The base ties a floor-mounted robot arm to four M16 bolts on a 300 mm square and must carry about 1,100 N m of tilt and 945 N m about the vertical axis; 300 are needed a year for a dusty workshop. Measured from the floor and that axis, a reducer's 150 mm output sits at 115 mm height with nine M10 threads on a 120 mm circle, a 50 mm cable tube enters it from below with its flange seated at 94 mm, and a connector box 210 × 136 mm meets a face 176 mm behind the axis, centred 84 mm up, with a 112 × 40 mm cable way into it, centred 68 mm up. A turning skirt of 348 mm bore has its lower edge at 160 mm and narrows above 170 mm, and carries a 28 mm stop sleeve that hangs at 140 mm radius, from 157 down to 133 mm, and must be stopped near ±171° from the front. The tube's flange takes four M5 screws on a 66 mm circle, the box four M6 at 188 × 114 mm, and a cable entry frame round the cable way four M5 at 130 × 32 mm; an M4 earth screw sits on the same face, 82 mm to the right and 112 mm up. At 60 mm radius the reducer has a 10 mm dowel, 20° left of the front, and a grease drain at the rear for an M10×1 fitting. A 6 mm setting pin comes down through the skirt at 183 mm radius, 154° left of the front, and two 10 mm floor pins stand 150 mm ahead of the axis, 105 mm to each side.

The base must be stiff, and its weight loads no motor, so I choose ductile iron. A hollow drum with a deck and side window suits sand casting at 300 a year.

The drum wall is about 11 mm below the deck and the deck is 12 mm thick. The middle thickens to 21 mm between the reducer seat and the screw heads beneath. Nine M10 screws share the turning torque: 945 / (9 × 0.06) = 1.75 kN each. At the floor, tilt pulls about 1,100 / (2 × 0.3) = 1.8 kN on each of two bolts through the foot, which is 23 mm thick under their heads.

The drum's rim ends at 166 mm, inside the skirt, so dust that falls or drifts level has no straight way in; dust thrown steeply up from below, or fine dust carried by moving air, can still pass the open 5.5 mm gap. A cast lug at the rear, 14 mm wide at its top, meets the stop sleeve. Only the foot, reducer seat, cable tube bore, screw seats and connector face are milled, and the foot stays open so that screws and cables can be reached from below.

The model, in build123d:

```python
"""Base."""

import math
from collections import namedtuple
from functools import cache
from build123d import *

FLOOR = Location()
STOCK, DRAFT, LEAD, SLIP = 3, 1.2, 0.5, 0.02  # machining stock, draft, lead-in, play of a spigot
CLOCKING = 0.2
SEAL_LEAD, SEAL_ANGLE = 1.8, 30
LEADS = {"fit": (LEAD, LEAD), "seat": (1, 1), "seal": (SEAL_LEAD * math.tan(math.radians(SEAL_ANGLE)), SEAL_LEAD)}  # width and depth at a bore's mouth
COARSE = {3: 0.5, 4: 0.7, 5: 0.8, 6: 1, 8: 1.25, 10: 1.5, 12: 1.75, 16: 2}
CLEAR = {3: 3.4, 4: 4.5, 5: 5.5, 6: 6.6, 8: 9, 10: 11, 12: 13.5, 16: 18}
WAYS = {"+X": (1, 0, 0), "-X": (-1, 0, 0), "+Y": (0, 1, 0), "-Y": (0, -1, 0), "+Z": (0, 0, 1), "-Z": (0, 0, -1)}
UP = (Align.CENTER, Align.CENTER, Align.MIN)
CENTRE = (0, 0)
Cut = namedtuple("Cut", "name way top floor spots size hollow kind", defaults=(0, "bore"))
Holes = namedtuple("Holes", "name way top spots d depth end thread reamed frame", defaults=("through", None, False, FLOOR))
Dowel = namedtuple("Dowel", "d length spots")


def polar(r, angle, about=CENTRE):
    return (about[0] + r * math.cos(math.radians(angle)), about[1] + r * math.sin(math.radians(angle)))


def circle_of(count, pcd, start=0, about=CENTRE):
    return [polar(pcd / 2, start + k * 360 / count, about) for k in range(count)]


def corners(width, height, about=CENTRE):
    return [(about[0] + i * width / 2, about[1] + j * height / 2) for i, j in ((1, 1), (-1, 1), (-1, -1), (1, -1))]


def point(way, level, spot=CENTRE):
    return {"X": (level, *spot), "Y": (spot[0], level, spot[1]), "Z": (*spot, level)}[way[1]]


def place(way, level, spot=CENTRE):
    """A place on that level whose z points along way."""
    return Plane(point(way, level, spot), (0, 1, 0) if way[1] == "X" else (1, 0, 0), WAYS[way]).location


def tapped(name, way, top, spots, size, length, through=False, pitch=None):
    pitch = pitch or COARSE[size]
    core = round((size - pitch) * 10 + 0.01) / 10
    return Holes(name, way, top, spots, core, length if through else length + math.ceil(3 * pitch), "through" if through else "point", (size, pitch, length))


def reamed(name, way, top, spots, d, depth, through=False):
    return Holes(name, way, top, spots, d, depth, "through" if through else "point", reamed=True)


def dowel_holes(dowel, way, top, play=SLIP, through=0):
    return reamed("DOWEL", way, top, dowel.spots, dowel.d + play, through or dowel.length / 2 + 1.5, bool(through))


def clocking_holes(dowel, way, top, through=0):
    """Drilled wide, where a pilot centres the piece and the screws carry all its torque."""
    return dowel_holes(dowel, way, top, CLOCKING, through)._replace(reamed=False)


def broken(profile):
    """A profile of (radius, z) in which a third number breaks that corner with a chamfer."""
    out = []
    for before, corner, after in zip([profile[-1], *profile], profile, [*profile[1:], profile[0]]):
        if len(corner) == 2:
            out.append(corner)
            continue
        for other in (before, after):
            share = corner[2] / math.dist(corner[:2], other[:2])
            out.append(tuple(c + (o - c) * share for c, o in zip(corner[:2], other[:2])))
    return out


def turned(profile):
    with BuildPart() as part:
        with BuildSketch(Plane.XZ):
            Polygon(*broken(profile), align=None)
        revolve(axis=Axis.Z)
    return part.part


def rounded(outline):
    """A sketch through (x, y) corners in which a third number rounds that corner."""
    with BuildSketch() as sketch:
        Polygon(*[corner[:2] for corner in outline], align=None)
        for corner in outline:
            if len(corner) == 3:
                fillet(sketch.vertices().sort_by_distance((*corner[:2], 0))[0], corner[2])
    face = sketch.sketch.face()
    return face if face.normal_at().Z > 0 else -face


def hollow_of(feature):
    """The room that one machined feature leaves, with its mouth at z = 0."""
    if isinstance(feature, Holes):
        r, depth = feature.d / 2, feature.depth
        tip = r / math.tan(math.radians(59)) if feature.end == "point" else 0
        wall = [(r, STOCK), (r, -depth)]
        if feature.thread:
            major, length = feature.thread[0] / 2, feature.thread[2]
            wall = [(major, STOCK), (major, -length)] + ([(r, -length), (r, -depth)] if length < depth else [])
        return turned([(0, STOCK), *wall, (0, -depth - tip)])
    depth = abs(feature.top - feature.floor)
    if isinstance(feature.size, tuple):
        with BuildPart() as part:
            with BuildSketch():
                RectangleRounded(*feature.size)
            extrude(amount=-depth)
        return part.part
    r, lead = feature.size / 2, LEADS.get(feature.kind)
    return turned([(0, 0), *([(r + lead[0], 0), (r, -lead[1])] if lead else [(r, 0)]), (r, -depth), (0, -depth)])


def machine(*features):
    """Takes faces, bores and holes out of the part that is being built."""
    for feature in features:
        room, frame = hollow_of(feature), feature.frame if isinstance(feature, Holes) else FLOOR
        with Locations(*[frame * place(feature.way, feature.top, spot) for spot in feature.spots]):
            add(room, mode=Mode.SUBTRACT)


Cycloidal = namedtuple("Cycloidal", "output case case_from flange flange_from flange_to pcd count screw length bore")
RV_50C = Cycloidal(150, 182, 8, 222, 29, 45, 204, 8, 8, 68, 50)
ZERO_D = 6
PLATE, PLATE_T, FLOOR_PITCH = 346, 24, 300
DRUM_R, DRUM_H, DRUM_WALL = 172, 166, 9
DECK_Z, DECK_T, J1_SEAT_Z = 112, 12, 115
BOX_W = 210
BOX_H = 136
BOX_Z = 84
BOX_FRONT = -176
FLOOR_BOLTS = corners(FLOOR_PITCH, FLOOR_PITCH)
BOX_BOLTS = corners(BOX_W - 22, BOX_H - 22, (0, BOX_Z))
J1_OUTPUT_BOLTS = circle_of(9, 120)
J1_TUBE_BOLTS = circle_of(4, 66, 45)
J1_UNDER_Z = 94  # spot face under the deck
J1_STOP_R, J1_LUG_W, J1_LUG_TOP = 140, 14, 156
J1_DOWEL, J1_ZERO, J1_DRAIN = Dowel(10, 30, [polar(60, 20)]), polar(183, 154), polar(60, 180)
FLOOR_PINS = [(FLOOR_PITCH / 2, y) for y in (-105, 105)]  # two holes under the foot locate the robot on its bed
BASE_DRAINS = circle_of(4, 250, 45)
BASE_EARTH_SPOT = (-82, 112)
ENTRY_Z = 68
ENTRY_WINDOW = (112, 40)
ENTRY_PITCH = (130, 32)
ENTRY_BOLTS = corners(*ENTRY_PITCH, (0, ENTRY_Z))
BASE_CUTS = [
    Cut("FOOT", "-Z", -STOCK - 1, 0, [CENTRE], (PLATE + 24, PLATE + 24, 12), 300, "face"),
    Cut("SEAT OF THE SCREW HEADS", "-Z", J1_UNDER_Z - STOCK - 1, J1_UNDER_Z, [CENTRE], 158, 40, "face"),
    Cut("BORE FOR THE CABLE TUBE", "-Z", J1_UNDER_Z, J1_SEAT_Z + 1, [CENTRE], RV_50C.bore, 42, "seal"),
    Cut("PEDESTAL", "+Z", J1_SEAT_Z + 9, J1_SEAT_Z + 5, [CENTRE], 180, 40, "face"),
    Cut("SEAT OF THE J1 REDUCER", "+Z", J1_SEAT_Z + 5, J1_SEAT_Z, [CENTRE], RV_50C.output, 40, "fit"),
    Cut("FLOOR BOLT SEATS", "+Z", PLATE_T + 2, PLATE_T - 1, FLOOR_BOLTS, 30),
    Cut("FACE FOR THE CONNECTOR BOX", "-X", BOX_FRONT - 8, BOX_FRONT, [(0, BOX_Z - 5)], (BOX_W + 30, BOX_H + 50, 10), 100, "face"),
]
BASE_HOLES = [
    Holes("DRAINS", "+Z", DECK_Z, BASE_DRAINS, 6, DECK_T + 1),
    Holes("FLOOR BOLTS", "+Z", PLATE_T - 1, FLOOR_BOLTS, CLEAR[16], PLATE_T),
    Holes("J1 OUTPUT", "+Z", J1_SEAT_Z, J1_OUTPUT_BOLTS, CLEAR[10], J1_SEAT_Z - J1_UNDER_Z + 1),
    tapped("CABLE TUBE", "-Z", J1_UNDER_Z, J1_TUBE_BOLTS, 5, 11),
    tapped("CONNECTOR BOX", "-X", BOX_FRONT, BOX_BOLTS, 6, 17),
    tapped("CABLE ENTRY", "-X", BOX_FRONT, ENTRY_BOLTS, 5, 10),
    tapped("EARTH", "-X", BOX_FRONT, [BASE_EARTH_SPOT], 4, 9),
    clocking_holes(J1_DOWEL, "+Z", J1_SEAT_Z, through=J1_SEAT_Z - J1_UNDER_Z + 1),
    tapped("J1 GREASE DRAIN", "-Z", J1_UNDER_Z, [J1_DRAIN], 10, J1_SEAT_Z - J1_UNDER_Z + 1, True, 1),
    reamed("J1 ZERO", "+Z", BOX_Z + BOX_H / 2, [J1_ZERO], ZERO_D, 10),
    reamed("FLOOR PINS", "-Z", 0, FLOOR_PINS, 10, 14),
]


@cache
def base_outside():
    lean = math.tan(math.radians(DRAFT))
    with BuildPart() as base:
        with BuildSketch(Plane.XY.offset(-STOCK)):
            RectangleRounded(PLATE + 1, PLATE + 1, 12)
        extrude(amount=PLATE_T + STOCK, taper=DRAFT)
        fillet(base.faces().sort_by(Axis.Z)[-1].edges(), 2.5)
        with BuildSketch(Plane.XZ):  # drum, open above its deck, with the reducer's pedestal
            add(rounded([(0, 0), (DRUM_R, 0), (DRUM_R - DRUM_H * lean, DRUM_H, 2), (DRUM_R - DRUM_WALL - 2, DRUM_H, 2), (DRUM_R - DRUM_WALL - 4, DECK_Z, 6),
                         (86, DECK_Z, 3), (84, J1_SEAT_Z + 8), (0, J1_SEAT_Z + 8)]))
        revolve(axis=Axis.Z)
        with BuildPart(mode=Mode.PRIVATE) as boss:  # rear boss for the connector box
            with BuildSketch(Plane.XY.offset(-STOCK)):
                with Locations((BOX_FRONT - 6, 0)):
                    RectangleRounded(80, BOX_W + 8, 4, align=(Align.MIN, Align.CENTER))
            extrude(amount=BOX_Z + BOX_H / 2 + STOCK, taper=DRAFT)
            fillet(boss.faces().sort_by(Axis.Z)[-1].edges(), 0.7)
            Cone(DRUM_R - 4, DRUM_R - 7, DRUM_H, align=UP, mode=Mode.SUBTRACT)
        add(boss.part)
        with BuildSketch(Plane.XY.offset(PLATE_T - 4)):  # datum pad on the right side
            with Locations((0, -PLATE / 2 + 7)):
                RectangleRounded(46, 14, 3)
        extrude(amount=42, taper=DRAFT)
        with BuildSketch(Plane.XY.offset(DECK_Z - 2)):  # J1 stop lug
            with Locations((-J1_STOP_R - 7, 0)):
                RectangleRounded(42, J1_LUG_W + 2, 4)
        extrude(amount=J1_LUG_TOP - DECK_Z + 2, taper=DRAFT)
    return base.part


@cache
def base_core():
    with BuildPart() as core:
        with BuildSketch(Plane.XZ):
            add(rounded([(0, -40), (152, -40), (156, -STOCK), (DRUM_R - DRUM_WALL - 2, PLATE_T, 8), (DRUM_R - DRUM_WALL - 4, DECK_Z - DECK_T, 10), (80, DECK_Z - DECK_T, 4),
                         (76, J1_UNDER_Z - STOCK), (21.5, J1_UNDER_Z - STOCK), (20.5, J1_SEAT_Z + 30), (0, J1_SEAT_Z + 30)]))
        revolve(axis=Axis.Z)
        with BuildSketch(Plane.YZ.offset(-120)):  # cable window to the connector box
            with Locations((0, ENTRY_Z)):
                RectangleRounded(*ENTRY_WINDOW, 8)
        extrude(amount=-100)
    return [core.part]


with BuildPart() as base:
    add(base_outside())
    add(base_core(), mode=Mode.SUBTRACT)
    machine(*BASE_CUTS, *BASE_HOLES)

result = base.part
```
